A power converter sits in a round aluminium can on the outside of a submersible, and the can's open end needs a removable closure for 30 bar of seawater, with a proof test at 37.5 bar. Measured inward from the rim, which is 130 mm across outside, the can has a 123 mm bore for 8 mm, an M120 × 1.5 thread from 9.5 to 18 mm and then a clear 118 mm bore; the converter's terminals reach to 23 mm below the rim within 45 mm of the axis, and their leads need 19.5 mm above them. The closure must be earthed through the can, whose thread is bare metal, and the shop makes 50 a year.

The sea presses on the 123 mm bore with 3 × 11,880 mm² = 36 kN. The lid's shoulder lands on the can's rim and takes that at about 37 MPa, so the thread carries none of it.

The plate is 10 mm thick at its centre. Treated as a disc resting on the rim, it bends to about 150 MPa at 30 bar, against some 240 MPa for 6061-T6. Its underside is only 3 mm below the rim, which leaves 20 mm over the terminals. Just a ring goes deeper, to 18 mm, to carry the thread.

A 2 mm O-ring sits 4.5 mm under the shoulder in a groove 119.8 mm across, squeezed by a fifth in the bore. Two 5 mm holes, 76 mm apart and 4 mm deep, take a pin spanner. I turn the lid from bar and anodise it black, with the thread masked so that it earths the lid.

The part in CadQuery (millimetres):

```python
"""Can lid."""

import cadquery as cq

PORT_GLAND_Z = -4.5
GLAND_W = 2.65
CAN_D = 130
LID_T, LID_DISH_D, LID_STEP_D, LID_PIN_PITCH, LID_PIN_DEPTH = 8, 62, 112, 76, 4
LID_BORE = 123
LID_THREAD = 120
LID_DEPTH = 18


def turned(points):
    """A round piece from the corners (radius, z) of its half section."""
    return cq.Workplane("XZ").polyline(points).close().revolve(360, (0, 0, 0), (0, 1, 0))


def pin_hole(d, depth):
    """For a pin spanner: drilled down from z = 0."""
    return turned([(0, 0), (d / 2, 0), (d / 2, -depth), (0, -depth - 0.3 * d)])


seal, thread, end, gland = LID_BORE / 2 - 0.04, LID_THREAD / 2, -LID_DEPTH, LID_BORE / 2 - 1.6
low, high = PORT_GLAND_Z - GLAND_W / 2, PORT_GLAND_Z + GLAND_W / 2
stem = [(0, -3), (thread - 4.5, -3), (thread - 4.5, end), (thread - 1.2, end), (thread, end + 1.2), (thread, -10.5), (thread - 1.1, -10.5), (thread - 1.1, -7.5),
        (seal - 0.4, -7.5), (seal, -7.1), (seal, low), (gland, low), (gland, high), (seal, high), (seal, 0)]
face = [(CAN_D / 2 - 0.5, 0), (CAN_D / 2, 0.5), (CAN_D / 2, LID_T - 0.5), (LID_STEP_D / 2 + 0.5, LID_T - 0.5), (LID_STEP_D / 2, LID_T),
        (LID_DISH_D / 2 + 1, LID_T), (LID_DISH_D / 2, LID_T - 1), (0, LID_T - 1)]

# the upper outer rim is rounded
lid = (
    turned(stem + face)
    .edges("%CIRCLE")
    .edges(cq.selectors.RadiusNthSelector(-1))
    .edges(">Z")
    .fillet(3)
)
for x in (LID_PIN_PITCH / 2, -LID_PIN_PITCH / 2):
    lid = lid.cut(pin_hole(5, LID_PIN_DEPTH).translate((x, 0, LID_T)))

result = lid
```
